Please design the front left corner post of a welded dry cabinet, 60 a year. Heights are from the post's foot.

- Three horizontal rails, 25.4 mm square stainless tube, butt against its right face, centred at 12.7, 270 and 1,636.1 mm. Cross tubes of the same section butt against its rear face at the same heights. All faces must end flush.
- A roof sheet lies on its top end at 1,648.8 mm.
- Two door switches look at its right face across a small gap, at 914 and 1,574 mm, 11 mm behind the front face. Each needs a magnet, 8 mm in diameter and 5 mm long, set in the post at that spot.

If the loaded cabinet rocks onto two feet, the post carries 4.2 kN downwards. It stands in a dry room and is wiped with dilute alcohol.

The flush joints settle the outside: 25.4 mm square. Stock 304 tube welds to the stainless rails and needs no paint under alcohol. It is sawn square to 1,648.8 mm.

A 2 mm wall gives 180 mm² of section, or 164 mm² at a magnet hole. There 4.2 kN makes 26 MPa. Between the middle and top rails 1,341 mm stand free. With pinned ends that length buckles at about 17 kN, more than four times the load.

The magnets go into two 8.1 mm holes in the right wall, at 914 and 1,574 mm and 11 mm behind the front face. The extra 0.1 mm leaves room for adhesive. The holes pass through that wall only, so the outer left face stays whole. A magnet reaches 3 mm into the hollow when its end is flush.

Both holes are drilled in a jig from the foot end, which keeps them in line with the switches.

CAD program (FreeCAD, mm):

```python
"""Left post."""

import FreeCAD as App
import Part
from FreeCAD import Vector

NX = Vector(-1, 0, 0)
T = 1.21
TUBE, WALL, TUBE_R = 25.4, 2, 3  # square frame tube
HALF = TUBE / 2
HEIGHT, FOOT_H = 1700, 50
POST_L = HEIGHT - FOOT_H - T
ROWS = [656, 1316]  # middles of the lower and upper door's windows, above the floor; the switches sit REED_Z higher
LEAD_Y = 11
REED_Z = 308
MAGNET_D = 8


def magnet_holes(z0):
    return [(Vector(HALF, LEAD_Y - HALF, z + REED_Z - z0), NX, MAGNET_D + 0.1) for z in ROWS]


def rounded_bar(width, radius, length):
    bar = Part.makeBox(width, width, length, Vector(-width / 2, -width / 2, 0))
    corners = [e for e in bar.Edges if abs(e.CenterOfMass.z - length / 2) < 1e-3]
    return bar.makeFillet(radius, corners)


def make_frame_tube(length, holes):
    tube = rounded_bar(TUBE, TUBE_R, length)
    tube = tube.cut(rounded_bar(TUBE - 2 * WALL, TUBE_R - WALL, length))
    for at, way, d in holes:
        tube = tube.cut(Part.makeCylinder(d / 2, TUBE_R + 0.5, at, way))
    return tube


result = make_frame_tube(POST_L, magnet_holes(FOOT_H))
Part.show(result)
```
